- Four of these carry a 3.5 g flight board and keep rotor vibration, about 830 Hz, from its gyro.
- Heights from the frame's seat, a flat 4.6 mm across.
- Post through the middle: 2.5 mm at its foot, drafted to 2.4 at the board's top, 3.8 high, its tip tapering to about 2.1.
- Board: 1.0 thick, underside at 1.7. Each corner is an open fork, 3.6 mm round, so the grommet enters from the side.
- On two posts a screw head, 3 mm across, seats on the post's top and should press the grommet lightly.
- On the other two a cover comes down to 4.3, with a 2.4 mm spigot that enters the grommet and rests on the post.
- The board is pressed down over all four posts at once, blind.
- Indoor use, warm board, frequent crashes.
- 12,000 a year.

Soft, heat-proof and springy for years means silicone, compression moulded between two side halves round two pins that form the bore.

The body is 5.2 mm across and 4.3 high. A groove 1.0 high takes the board at 1.7 above the seat. Its neck is 3.9 mm, 0.3 over the fork, so the grommet stays in its corner while the board is handled.

The bore is 2.2 mm up to the board's top. That is 0.3 under the post's foot and, as the post is drafted, still 0.2 under it at the board's top, so nothing rattles on the post. Below, it opens to about 3.0 mm in a cone, which finds all four tapered tips at once. Above the board it widens to 2.5 mm and leaves room for the cover's spigot.

At 4.3 high it stands 0.5 above the post. A screw head therefore squeezes its inner rim by 12% and then stops on the post, so the squeeze does not depend on the fitter's hand. The outer rims are rounded by 0.5.

CAD program (CadQuery, mm):

```python
"""Grommet."""

import math
import cadquery as cq

POST_D = 2.5
PEDESTAL_TOP = 11.5
BOARD_Z = 13.2
BOARD_T = 1
BOARD_HOLE = 3.6
GROMMET_D, GROMMET_TOP, GROMMET_EDGE = 5.2, 15.8, 0.5
GROMMET_GRIP, GROMMET_LEAD = 0.3, 0.5  # the bore is so much under the post's foot, the neck so much over the board's fork


def tan(degrees):
    return math.tan(math.radians(degrees))


def grommet_bore():
    """A cone that finds the post, tight on it up to the board's top, and open above for the cover's spigot."""
    step, tight = BOARD_Z + BOARD_T - PEDESTAL_TOP, POST_D - GROMMET_GRIP
    return (
        cq.Workplane("XZ")
        .polyline([
            (0, 0),
            (tight / 2 + GROMMET_LEAD * tan(40), 0),
            (tight / 2, GROMMET_LEAD),
            (tight / 2, step),
            (POST_D / 2, step),
            (POST_D / 2, high),
            (0, high),
        ])
        .close()
        .revolve(360, (0, 0), (0, 1))
    )


high, groove = GROMMET_TOP - PEDESTAL_TOP, BOARD_Z - PEDESTAL_TOP
board = (
    cq.Workplane("XY", origin=(0, 0, groove))
    .circle(GROMMET_D)
    .circle((BOARD_HOLE + GROMMET_GRIP) / 2)
    .extrude(BOARD_T)
)
grommet = (
    cq.Workplane("XY")
    .circle(GROMMET_D / 2)
    .extrude(high)
    .edges("%CIRCLE")
    .fillet(GROMMET_EDGE)
    .cut(board)
    .cut(grommet_bore())
)

result = grommet
```
